- Closes the front of a robot's sign housing round an LED text sign, and carries a microphone.
- Datum: middle of the housing's lower front edge.
- The housing is an ABS tray with 3 mm walls. Its open front measures 412 mm wide and 141.5 mm high outside, with 7 mm corners.
- The sign is 382 × 94 mm. Its middle lies 84.5 mm above the datum, and its face stands 3 mm in front of the housing's edge. It is fixed to the housing's back.
- The microphone sits 178 mm to one side and 18.5 mm up. It has a 12 mm threaded stem with a nut behind, and a front flange of 36 × 26 mm.
- Passengers touch it; no other load. Indoors.
- 20 are needed yearly.

Everything in front of the housing's edge is flat, so a flat frame is enough. I mill it from 3 mm ABS sheet and paint it: a laser would melt the edges and give off hydrogen cyanide, and a 3 mm cutter suits the window's 1.5 mm corners. The same plastic as the housing bonds well along the 3 mm wall, which leaves the face free of screws. And 3 mm is exactly how far the sign stands out, so frame and sign end flush and no ledge gathers dust.

The outside repeats the housing's 412 × 141.5 mm with 7 mm corners. The window is 383 × 95 mm, half a millimetre clear all round, because the sign is fixed to the housing's back and the frame must not force it aside.

That leaves strips of 9.5 mm above, 14.5 mm at the sides and 37 mm below. The microphone goes in the wide lower strip, in a 12.5 mm hole, where its 26 mm flange fits between window and edge.

CAD program (CadQuery, mm):

```python
"""Sign bezel."""

import cadquery as cq

WALL = 3
EDGE_R = 7
STEM_HOLE = 12.5
SHOULDER_Z = 1108
GAP = 0.5
SIGN_Y = 206
SIGN_TOP = 1250
SIGN = (382, 94)
SIGN_Z = 1193
MICROPHONE_AT = (-178, 1127)


def panel(width, height, radius, at=(0, 0)):
    return (
        cq.Workplane("XY")
        .center(*at)
        .rect(width, height)
        .extrude(WALL)
        .edges("|Z")
        .fillet(radius)
    )


def make_sign_bezel():
    """Seen from the front: X to the right, Y up from the floor. The brief's datum is at (0, 1108.5, 0); the back face, on the housing's edge, is at Z = 0."""
    bezel = panel(2 * SIGN_Y, SIGN_TOP - SHOULDER_Z - GAP, EDGE_R, (0, (SIGN_TOP + SHOULDER_Z + GAP) / 2))
    window = panel(SIGN[0] + 1, SIGN[1] + 1, 1.5, (0, SIGN_Z))
    stem_hole = cq.Workplane("XY").center(*MICROPHONE_AT).circle(STEM_HOLE / 2).extrude(WALL)
    return bezel.cut(window).cut(stem_hole)


result = make_sign_bezel()
```
